The left wall of a panning yoke carries one tilt bearing of a launching head and guides falling balls. Datum: the tilt axis where the pan axis crosses it; x forward, z up.
- Inner face 54 mm left of the middle.
- Foot: M5 screws at x −73, −43, −13, z −112.
- Bearing housing: 30 mm spigot on the datum, three M4 on a 41 mm circle, one ahead.
- Back wall: M4 at (−211.2, 18.5) and (−187, 100.1).
- Balls up to 68.6 mm fall from z 172, always 97 mm behind the pan axis, while the yoke pans 18° each way.
- Two 42 mm motors swing through this plane about the datum: one 68 mm above, from 2° forward to 47° back; one up to 76 mm below, from 2° back to 47° forward.
- A fixed gearbox hangs to z 139, beyond 144 mm behind the pan axis.
- The fixed pan motor crosses under this wall, 104 to 136 mm behind the pan axis, and reaches up to z −90.
- Recoil: 185 N backward. 300 a year.

At full pan a ball falls 97 · sin 18° = 30 mm off the yoke's middle, so its edge is 64 mm out and would land on a wall at 54 mm. The top edge therefore has a 32 mm wing flared outward by 30°, which opens to about 70 mm and spans the place where the ball comes down.

The motors set the front outline. The bearing sits on a tongue 50 mm high between their two paths, and the edges behind it stay at x −28 below and x −78 above. The lower edge behind the stem stays at z −85, 5 mm above the pan motor. The narrowest part of the stem is 59 mm wide, 90 mm below the datum. Recoil stresses it to 185 · 90 / (2 · 59²/6) = 14 MPa, so 2 mm DC01 is enough.

The rear top corner stops at z 134 to pass under the gearbox. I laser cut the outline, make the single bend and powder coat it. The spigot's hole is 30.1 mm, since it places the bearing. It must be masked for the coating: 0.06 to 0.08 mm of powder on its wall would close it to about 29.96 mm and keep the 30 mm spigot out. A clinch nut on the stem holds a cable clip.

The model, in CadQuery:

```python
"""Left cheek. x runs forward from the pan axis and y up, with the brief's datum at (0, 209). The outer face lies at z 0, the inner one at z 2."""

import math
import cadquery as cq


def sin(degrees):
    return math.sin(math.radians(degrees))


def cos(degrees):
    return math.cos(math.radians(degrees))


def polar(radius, degrees, x=0, y=0):
    return x + radius * cos(degrees), y + radius * sin(degrees)


CLEAR = {3: 3.4, 4: 4.5, 5: 5.5}  # clearance holes
CLINCH_HOLE = {3: 4.2, 4: 5.4, 5: 6.4}
PILOT_PLAY = 0.1  # of the spigot's hole, which places the bearing
SHEET = 2
THICK = 3
PLATE = 5
TILT_Z = 209
PAN_BEARING, PAN_BEARING_ZS = (20, 42, 12), (40, 58)  # the pan bearings under the yoke, which set its height
PAN_TOP = PAN_BEARING_ZS[1] + PAN_BEARING[2]
SPINDLE_SHOULDER = (26, 1)
SPINDLE_FLANGE_H = 5
PAN_SECTOR_Z = PAN_TOP + SPINDLE_SHOULDER[1] + SPINDLE_FLANGE_H
YOKE_Z = PAN_SECTOR_Z + PLATE
YOKE_X = (-85, 0)
YOKE_SCREW_XS = (-73, -43, -13)
YOKE_SCREW_Z = 97
WING_X, WING_Z, WING_L, WING_FLARE = (-122, -62), 335, 32, 30
WING_CORNER = 10
BACK_R = 200
BACK_ANGLES = (175, 150)
BACK_LENGTHS = (88, 74)
BACK_TAB_HOLE = 8
HOUSING_PILOT_D = 30
HOUSING_FLANGE_D = 50
HOUSING_PCD = 41
CLIP_REACH = 14
CHEEK_CLIP = (-62, 158)


def outline(*corners):
    """A sketch from its corners (x, y) or (x, y, radius)."""
    points = [c[:2] for c in corners]
    sketch = cq.Sketch().polygon(points + points[:1])
    for x, y, radius in (c for c in corners if len(c) == 3):
        sketch = sketch.reset().vertices(cq.selectors.NearestToPointSelector((x, y, 0))).fillet(radius)
    return sketch.reset()


HOUSING_HOLES = [polar(HOUSING_PCD / 2, 120 * k, 0, TILT_Z) for k in range(3)]

# The back wall's tabs: one hole on each of its two facets, the upper facet beyond a bend
tab_reach = 2 * SHEET + BACK_TAB_HOLE
lower_hole = polar(BACK_R + tab_reach, BACK_ANGLES[0], 0, TILT_Z)
pivot = polar(BACK_R - SHEET, BACK_ANGLES[0], 0, TILT_Z)
pivot = polar(BACK_LENGTHS[0] / 2, BACK_ANGLES[0] - 90, *pivot)
upper_hole = polar(SHEET + tab_reach, BACK_ANGLES[1], *pivot)
upper_hole = polar(BACK_LENGTHS[1] / 2, BACK_ANGLES[1] - 90, *upper_hole)
BACK_HOLES = [lower_hole, upper_hole]

# The wall of the ball's way
foot = YOKE_Z + 2 * THICK
nose = HOUSING_FLANGE_D / 2
rear = [
    (WING_X[1], WING_Z),
    (WING_X[0] - 6, WING_Z),
    (-175, 343, 8),
    (-218, 278, 20),
    (-226, 182, 10),
    (-126, 146, 20),
    (-120, 124, 6),
    (YOKE_X[0], 124, 8),
    (YOKE_X[0], foot, 3),
    (YOKE_X[1], foot, 3),
]
front = [  # cut away where the wheel motors swing through it
    (YOKE_X[1], 108, 3),
    (-28, 108, 18),
    (-28, TILT_Z - nose, 18),
    (nose + 2, TILT_Z - nose, 22),
    (nose + 2, TILT_Z + nose, 22),
    (-78, TILT_Z + nose - 4, 22),
    (-78, 284, 22),
    (WING_X[1], 316, 10),
]
wall = cq.Workplane("XY").placeSketch(outline(*rear, *front)).extrude(SHEET)

# The flared wing with its bend, drawn from the side
bend_centre = (WING_Z, -SHEET)
outer_end = polar(2 * SHEET, 90 - WING_FLARE, *bend_centre)
inner_end = polar(SHEET, 90 - WING_FLARE, *bend_centre)
wing = (
    cq.Workplane("YZ", origin=(WING_X[0], 0, 0))
    .moveTo(WING_Z, 0)
    .lineTo(WING_Z, SHEET)
    .threePointArc(polar(2 * SHEET, 90 - WING_FLARE / 2, *bend_centre), outer_end)
    .lineTo(*polar(WING_L, -WING_FLARE, *outer_end))
    .lineTo(*polar(WING_L, -WING_FLARE, *inner_end))
    .lineTo(*inner_end)
    .threePointArc(polar(SHEET, 90 - WING_FLARE / 2, *bend_centre), (WING_Z, 0))
    .close()
    .extrude(WING_X[1] - WING_X[0])
    .faces("<Z")
    .edges("not |X")
    .fillet(WING_CORNER)
)

# The holes for bearing, base, back wall and clip
holes = (
    cq.Workplane("XY")
    .pushPoints([(0, TILT_Z)])
    .circle((HOUSING_PILOT_D + PILOT_PLAY) / 2)
    .pushPoints(HOUSING_HOLES + BACK_HOLES)
    .circle(CLEAR[4] / 2)
    .pushPoints([(x, YOKE_SCREW_Z) for x in YOKE_SCREW_XS])
    .circle(CLEAR[5] / 2)
    .pushPoints([(CHEEK_CLIP[0] + CLIP_REACH, CHEEK_CLIP[1])])
    .circle(CLINCH_HOLE[4] / 2)
    .extrude(SHEET)
)

result = wall.union(wing).cut(holes)
```
